Design the strip on each side of a copper terminal bar that lies on a foil coil. The bar must not slide sideways, and the paper and glass bands wound over it need a smooth seat.

Datum: the middle of the bar's inner face, with x across the coil and y outward.

- The bar is 40 x 5 mm with 1 mm edge radii. Its leg runs 167 mm from one end of the coil.
- The winding's surface is flat to x = 19 mm, then curves away at 19 mm radius to x = 31.7 mm, and from there at 69 mm radius.
- The taut bands must still press on the bar's outer face at y = 5 mm.
- The coil is 174 mm long and banded at both ends. The 7 mm beyond the bar's leg must stay free of live metal.
- A fault pulls the bar's tab sideways with 200 N, 10 mm beyond the coil's end.
- The insulation is rated for 180 °C.
- 3,600 strips are needed a year.

Pultruded GRP suits a strip that has one section from end to end: the profile needs its own die, but each strip is then only sawn. Its resin must be rated for 180 °C, which general-purpose polyester is not. It also insulates, so the strip can run the coil's full 174 mm and support both end bands without carrying live metal into the 7 mm beyond the bar.

A flat edge 5 mm high stands against the bar, and the underside is hollowed to the winding's 19 mm radius. The 200 N pull averages 200/(167 × 3) = 0.4 MPa on the flat of the bar's edge. Its lever raises that to about 1.7 MPa at the coil's end.

The outer face starts level with the bar and rounds over at 12 mm radius, so the bands don't turn sharply over the bar's 1 mm edge. It then slopes straight towards the winding. I stop the strip at 11 mm wide, where its edge is still about 1.5 mm high. Carried on, it would end in a fragile feather edge.

Turned end for end, the same strip fits the bar's other side.

CAD program (FreeCAD, mm):

```python
"""Bar packing, on the bar's +x side.

The origin lies 77.5 mm inward of the brief's datum, and outward is -y here.
"""

import FreeCAD as App
import Part
from FreeCAD import Vector
from math import atan2, sin, sqrt, tan

LIMB = 60  # width of a limb and height of a yoke
STACK = 75
TIE_T = 3
TIE_Y = STACK / 2 + TIE_T
COIL_H = 174
BUILD = 17  # foil and turn paper
WEDGE_T = 3
FORMER_PLAY = 0.5  # beside the limb, which keeps the outer coils upright where they overhang the yokes
FORMER_WALL = 2
DUCT_W, DUCT_T = 10, 5
CHEEK_R = 52  # the first turn in front, where it bears on the former's corners
NOSE_R = 2  # the first turn over the start bar's edges
PACKING_R = 12  # the wrap over the strips beside the finish bar
PACKING_W = 11
BAR_W, BAR_T = 40, 5  # half-hard copper
BAR_EDGE = 1
FORMER_SIDE = LIMB / 2 + FORMER_PLAY + FORMER_WALL
FORMER_FRONT = TIE_Y + WEDGE_T + FORMER_WALL
EYE_SIDE = FORMER_SIDE + DUCT_T
EYE_FRONT = FORMER_FRONT + DUCT_W + BAR_T
NOSE_FLAT = BAR_W / 2 - BAR_EDGE
CHEEK_X = NOSE_FLAT + CHEEK_R - EYE_SIDE  # from the cheek's centre across to the bar's edge
CHEEK_Y = EYE_FRONT - NOSE_R - sqrt((CHEEK_R - NOSE_R) ** 2 - CHEEK_X ** 2)
WRAP_FRONT = EYE_FRONT + BUILD + BAR_T


def edge_point(x, nose, radius):
    """The point at x on a turn that is flat at `nose` and goes over the bar's edge at `radius`."""
    return Vector(x, radius - nose - sqrt(radius ** 2 - (x - NOSE_FLAT) ** 2), 0)


def foil_point(x):
    return edge_point(x, EYE_FRONT + BUILD, NOSE_R + BUILD)


def wrap_point(x):
    return edge_point(x, WRAP_FRONT, PACKING_R)


# The wrap goes over the strip's edge, then taut towards the round cheek
cheek_r, ahead = CHEEK_R + BUILD, WRAP_FRONT - PACKING_R - CHEEK_Y
taut = sqrt(CHEEK_X ** 2 + ahead ** 2 - (cheek_r - PACKING_R) ** 2)
turn = atan2(CHEEK_X, ahead) + atan2(taut, cheek_r - PACKING_R)

x_in = BAR_W / 2
x_out = x_in + PACKING_W
x_taut = NOSE_FLAT + PACKING_R * sin(turn)

wrap_in = wrap_point(x_in)
wrap_taut = wrap_point(x_taut)
wrap_out = wrap_taut + Vector(x_out - x_taut, (x_out - x_taut) * tan(turn), 0)
foil_in = foil_point(x_in)
foil_out = foil_point(x_out)

outline = Part.Wire([
    Part.Arc(wrap_in, wrap_point((x_in + x_taut) / 2), wrap_taut).toShape(),
    Part.LineSegment(wrap_taut, wrap_out).toShape(),
    Part.LineSegment(wrap_out, foil_out).toShape(),
    Part.Arc(foil_out, foil_point((x_in + x_out) / 2), foil_in).toShape(),
    Part.LineSegment(foil_in, wrap_in).toShape(),
])
strip = Part.Face(outline).extrude(Vector(0, 0, COIL_H))

result = strip
Part.show(result)
```
